Background: the magnets of an outer-rotor drone motor are bonded inside this part, which closes their magnetic circuit and hangs from the rotor's cover.

Heights are from the underside of the stator stack.
- 42 magnets, 10 mm wide, 23 high (0 to 23), with outer faces on 163.14 mm diameter. The field at their faces is about 1.1 T.
- The cover has a skirt of 163.1 mm diameter inside this part, down to 21, and a ledge at 31 that the part meets. Eight M2.5 threads, equally spaced, point outward from the skirt at height 26.5.
- A fixed rim below ends at -5 and must not be touched.
- Torque 46.4 N m, speed 2,370 rpm.
- The outside is in the airstream and should help to cool the magnets. Rain and spray.
- 800 a year.

The part must carry flux, so it is mild steel, turned from tube with outside, grooves and bore in one chucking, and painted against rust. The bore is masked, as paint would fill the bond line, which is only 0.03 mm on the magnets and 0.05 on the skirt. What stays bare between and below the magnets is painted once they are bonded.

The bore is 163.2 mm, which leaves a thin bond line on magnets and skirt. The height is 35 mm: up to the cover's ledge, and 1 mm clear of the rim below.

The wall is 2.5 mm. Half a magnet's flux, 5 x 23 mm at 1.1 T, crosses each gap between poles. Spread over the full section of about 82 mm2 it makes 1.5 T. Beside the magnets it will be higher, so stray field should be measured on the first rings.

Eight grooves, 1.2 wide and 0.6 deep, add 9.6 mm to a 35 mm profile, 27% more surface for the air.

Eight countersunk holes back up the bond. At peak torque each screw would see 46.4 / 0.0816 / 8 = 71 N. The countersinks leave 1 mm of wall under the heads.

CAD program (build123d, mm):

```python
"""Flux ring, from its lower edge, which lies 4 mm below the underside of the stator stack."""

from math import cos, radians, sin
from build123d import *

STATOR_D = 156
AIR_GAP = 0.6
MAGNET_T = 3
RING_H = 35
RING_WALL = 2.5
RING_ID = STATOR_D + 2 * (AIR_GAP + MAGNET_T)
RING_OD = RING_ID + 2 * RING_WALL
GROOVES, GROOVE_FIRST, GROOVE_PITCH, RING_GROOVE = 8, 3.5, 2.8, (1.2, 0.6)
RING_SCREWS, RING_SCREW_DROP, RING_HOLE = 8, 4.5, (2.7, 5.7)  # countersunk for ISO 10642 M2.5


def polar(r, angle):
    return r * cos(radians(angle)), r * sin(radians(angle))


def ring(od, bore_d, height):
    with BuildPart() as part:
        with BuildSketch():
            Circle(od / 2)
            Circle(bore_d / 2, mode=Mode.SUBTRACT)
        extrude(amount=height)
    return part.part


RING_SCREW_ANGLES = [k * 360 / RING_SCREWS for k in range(RING_SCREWS)]

with BuildPart() as flux:
    add(ring(RING_OD, RING_ID, RING_H))
    chamfer(flux.edges().filter_by(GeomType.CIRCLE), 0.3)
    with BuildSketch(Plane.XZ):
        with Locations(*[(RING_OD / 2, GROOVE_FIRST + k * GROOVE_PITCH) for k in range(GROOVES)]):
            Rectangle(2 * RING_GROOVE[1], RING_GROOVE[0])
    revolve(axis=Axis.Z, mode=Mode.SUBTRACT)
    with Locations(*[Plane(origin=(*polar(RING_OD / 2, a), RING_H - RING_SCREW_DROP), z_dir=(*polar(1, a), 0)) for a in RING_SCREW_ANGLES]):
        CounterSinkHole(RING_HOLE[0] / 2, RING_HOLE[1] / 2, 2 * RING_WALL, 90)

result = flux.part
```
